- Closes the fan end of a 4 kW motor, carries a bearing, and guides the fan's air forward along the frame.
- X runs outward from the frame's end face; sizes in mm.
- Frame: bore 168, 5 deep; M5 threads ±70.5 across, ±56.5 high. The rotor's air gap is only 0.35.
- Bearing: 52 x 15, X 7 to 22, sliding lengthwise. A 125 N wave spring needs 3 behind it. Belt load: 1,200 x 54.5 / 212 = 308 N.
- Shaft: 25. Its rubber seal's lip, 38 across, rubs at X 30.
- Inside: coil end to X 20.5, 145 diameter, edges rounded 8; rotor blades to X 9.5, diameters 67 to 91.
- Fan: from X 37.
- Fan cover: eight-sided flange 203.4 x 181.4 at X 28.5, M4 screws ±73, ±73; mouth 177, narrowing at 45° to 173.
- Base: 100 below the axis.
- Water jets, dust, 40 °C. 30,000 a year.

Cup, bearing hub and air duct are one A380 die casting, since 30,000 a year justifies the die.

The 167.96 mm spigot and the bearing seat are turned in one chucking, because any offset between them comes out of the 0.35 mm air gap. The seat is 52.02 mm across and 19 mm long, so the bearing can slide and the spring has its 3 mm. The hub wall round it is about 5 mm. A flat land 46 mm across is turned for the seal's lip and left unpainted.

The cup is 4 mm thick at its floor and clears the coil end by 4.5 mm. Its outer corner is cut back at 45°, which leaves a 12 mm throat to the cover's mouth. A square corner would leave about 2.5 mm and choke the fan.

The duct is 210 x 188 mm, which fits round the cover's flange and stays 6 mm above the base. Vanes 3 mm thick and 5 mm corner webs tie it to the cup.

The part in FreeCAD (millimetres):

```python
"""Rear shield."""

import math

import FreeCAD as App
import Part
from FreeCAD import Vector

BOTH = (-1, 1)
QUARTERS = [(i, j) for i in BOTH for j in BOTH]
DRAFT, STOCK = 1.5, 0.5  # die castings: degrees, and metal left on machined faces
CHAMFER = 0.5  # on the spigot and the mouth of the bearing seat
CLEAR = {4: 4.5, 5: 5.5}  # ISO 273 holes
TAP_L = 12
FRAME_X = 38
FRAME_L = 184
RIM_R = 87.5
WALL = 4
SPIGOT_D = 168
SPIGOT_L = 4.5
SPIGOT_PLAY = 0.04
REAR_BOLTS = [(i * 70.5, j * 56.5) for i, j in QUARTERS]
REAR_X = FRAME_X + FRAME_L
REAR_BEARING = (25, 52, 15)
REAR_SEAT = 229
BORE_FIT = 0.02
SHAFT_GAP = 0.5
SEAL_FACE_D = 45
REAR_HUB, REAR_FACE, REAR_SEAL, SPRING_L = 6, 29, 30, 3
REAR_FLOOR = REAR_SEAT + REAR_BEARING[2] + SPRING_L - REAR_X
DUCT_W, DUCT_H, DUCT_CUT, DUCT_X, DUCT_L, PAD_T = 210, 188, (39, 36), 1, 30, 6
VANE_Y, VANE_Z, VANE_T = (46, 56), (40, 54), 3
COVER_X = 28.5
COVER_BOLTS = [(i * 73, j * 73) for i, j in QUARTERS]
AXIS = Vector(1, 0, 0)


def outline(points, rounds=()):
    """A closed wire; rounds: (index of a corner, radius)."""
    points = [Vector(*p) for p in points]
    radii = dict(rounds)
    corners = []
    for k, p in enumerate(points):
        if k not in radii:
            corners.append((p,))
            continue
        a = (points[k - 1] - p).normalize()
        b = (points[(k + 1) % len(points)] - p).normalize()
        half, r = a.getAngle(b) / 2, radii[k]
        reach = r / math.tan(half)
        middle = p + (a + b).normalize() * (r / math.sin(half) - r)
        corners.append((p + a * reach, middle, p + b * reach))
    edges = []
    for k, corner in enumerate(corners):
        if len(corner) == 3:
            edges.append(Part.Arc(*corner).toShape())
        edges.append(Part.LineSegment(corner[-1], corners[(k + 1) % len(corners)][0]).toShape())
    return Part.Wire(edges)


def across(x, points):
    """Points (y, z) on the plane square to the axis at x."""
    return [Vector(x, y, z) for y, z in points]


def inset(points, d):
    """The corners of a counter-clockwise polygon across the axis, its sides moved in by d."""
    moved = []
    for k, p in enumerate(points):
        a = AXIS.cross(p - points[k - 1]).normalize()
        b = AXIS.cross(points[(k + 1) % len(points)] - p).normalize()
        moved.append(p + (a + b) * (d / (1 + a.dot(b))))
    return moved


def shrink(length, taper):
    return abs(length) * math.tan(math.radians(taper))


def loft(start, end):
    return Part.makeLoft([start, end], True, True)


def tapered(points, length, taper):
    """A drafted block on a counter-clockwise polygon."""
    top = [p + AXIS * length for p in inset(points, shrink(length, taper))]
    return loft(outline(points), outline(top))


def discs(x, d, length, places=((0, 0),), taper=0):
    """Round bosses or holes that run by length from x."""
    r, way = d / 2, Vector(length, 0, 0)
    if taper:
        end = r - shrink(length, taper)
        return [Part.makeCone(r, end, abs(length), p, way) for p in across(x, places)]
    return [Part.makeCylinder(r, abs(length), p, way) for p in across(x, places)]


def pads(x, w, h, length, taper, places=((0, 0),)):
    a, b = w / 2, h / 2
    return [tapered(across(x, [(y - a, z - b), (y + a, z - b), (y + a, z + b), (y - a, z + b)]), length, taper)
            for y, z in places]


def slot(x, start, end, r):
    """The outline of a slot between two centres."""
    p, q = across(x, [start, end])
    along = (q - p).normalize() * r
    side = AXIS.cross(along)
    return Part.Wire([
        Part.Arc(q - side, q + along, q + side).toShape(),
        Part.LineSegment(q + side, p + side).toShape(),
        Part.Arc(p + side, p - along, p - side).toShape(),
        Part.LineSegment(p - side, q - side).toShape(),
    ])


def revolved(wire):
    return Part.Face(wire).revolve(Vector(0, 0, 0), AXIS, 360)


def stepped(start, *steps):
    """The half section of a shaft or bore: each step is (diameter, x at its end)."""
    points = [(start, 0)]
    for d, x in steps:
        points += [(points[-1][0], d / 2), (x, d / 2)]
    return outline(points + [(steps[-1][1], 0)])


def lead_in(d, x, way):
    """The chamfer at the mouth of a seat that runs that way from x."""
    return discs(x, d + 2 * CHAMFER, way * 2 * CHAMFER, taper=45)


def round_spigot(way):
    """The half section of the room round a shield's spigot, which points that way."""
    r, end = (SPIGOT_D - SPIGOT_PLAY) / 2, way * SPIGOT_L
    return outline([(0, r), (end - way * CHAMFER, r), (end, r - CHAMFER), (end, 120), (0, 120)])


def duct(x, margin=0):
    a, b = DUCT_W / 2, DUCT_H / 2
    half = [(a - DUCT_CUT[0], -b), (a, DUCT_CUT[1] - b), (a, b - DUCT_CUT[1]), (a - DUCT_CUT[0], b)]
    points = across(x, half + [(-u, -v) for u, v in half])
    return outline(inset(points, margin), [(k, 6 - margin) for k in range(8)])


def rear_casting():
    spigot, seat, eye = SPIGOT_D / 2 + STOCK, REAR_BEARING[1] / 2 - STOCK, REAR_BEARING[0] / 2
    inner, floor, seal = REAR_FACE - WALL, REAR_FLOOR - STOCK, REAR_SEAL + STOCK

    # Vanes, corner webs and posts tie the eight-sided air duct to the cup
    ties = pads(DUCT_X, DUCT_W, VANE_T, 12, 2, [(0, j * z) for j in BOTH for z in VANE_Z])
    ties += pads(DUCT_X, VANE_T, DUCT_H, 12, 2, [(j * y, 0) for j in BOTH for y in VANE_Y])
    ties += pads(DUCT_X, DUCT_W, 11, WALL, 3)
    y, z = COVER_BOLTS[-1]
    web = [(63, 50), (79, 50), (79, 63), (102, 63), (63, 99)]
    post_l = COVER_X - DUCT_X
    far = (y * 1.2, z * 1.2)
    corners = [
        tapered(across(DUCT_X, web), PAD_T - DUCT_X, 3),
        loft(slot(DUCT_X, (y, z), far, 4.4), slot(COVER_X, (y, z), far, 4.4 - shrink(post_l, 1))),
    ]
    for normal in (Vector(0, 1, 0), Vector(0, 0, 1)):
        corners += [c.mirror(Vector(0, 0, 0), normal) for c in corners]
    ties += corners
    body = ties[0].multiFuse(ties[1:]).removeSplitter()
    body = body.cut(discs(PAD_T, 13, 8, REAR_BOLTS, -3))
    body = body.common(Part.Face(duct(0, 2)).extrude(Vector(DUCT_L, 0, 0)))
    body = body.cut(discs(0, 2 * 82.5, DUCT_L))
    body = body.fuse(discs(-STOCK, 11, 2, REAR_BOLTS, -5)).removeSplitter()
    body = body.cut(discs(COVER_X, 3.2, -10, COVER_BOLTS, 1.5))

    end = DUCT_X + DUCT_L
    shell = loft(duct(DUCT_X), duct(end, shrink(DUCT_L, 1)))
    shell = shell.cut(loft(duct(end, 2.7), duct(DUCT_X, 2.7 + shrink(DUCT_L, DRAFT))))
    body = body.fuse(shell).removeSplitter()

    # Cup and bearing hub
    cup = revolved(outline(
        [(seal, eye - 0.3), (seal, SEAL_FACE_D / 2), (REAR_FACE, SEAL_FACE_D / 2 + 1.5), (REAR_FACE, 71), (15.5, 84.5), (WALL, 85), (WALL, RIM_R - 0.2),
         (DUCT_X, RIM_R), (-STOCK, RIM_R - 0.1), (-STOCK, spigot + 0.2), (-SPIGOT_L, spigot), (-SPIGOT_L, 81.2), (14.5, 80.5), (inner, 70), (inner, 31.5),
         (REAR_HUB - STOCK, 30.5), (REAR_HUB - STOCK, seat + 0.2), (floor, seat - 0.3), (floor, eye)],
        rounds=[(2, 2), (3, 4), (4, 4), (5, 0.8), (12, 2), (13, 2), (14, 1.5)]))
    return body.fuse(cup).removeSplitter()


d, outer, width = REAR_BEARING
shield = rear_casting()
shield = shield.cut(revolved(stepped(0, (outer + 12, REAR_HUB), (outer + BORE_FIT, REAR_FLOOR), (d + 2 * SHAFT_GAP, REAR_SEAL), (outer, REAR_SEAL + 1))))
shield = shield.cut(lead_in(outer + BORE_FIT, REAR_HUB, 1))
shield = shield.cut(revolved(round_spigot(-1)))
shield = shield.cut(discs(0, CLEAR[5], PAD_T, REAR_BOLTS))
shield = shield.cut(discs(COVER_X, 4, -TAP_L, COVER_BOLTS))

result = shield.removeSplitter()
Part.show(result)
```
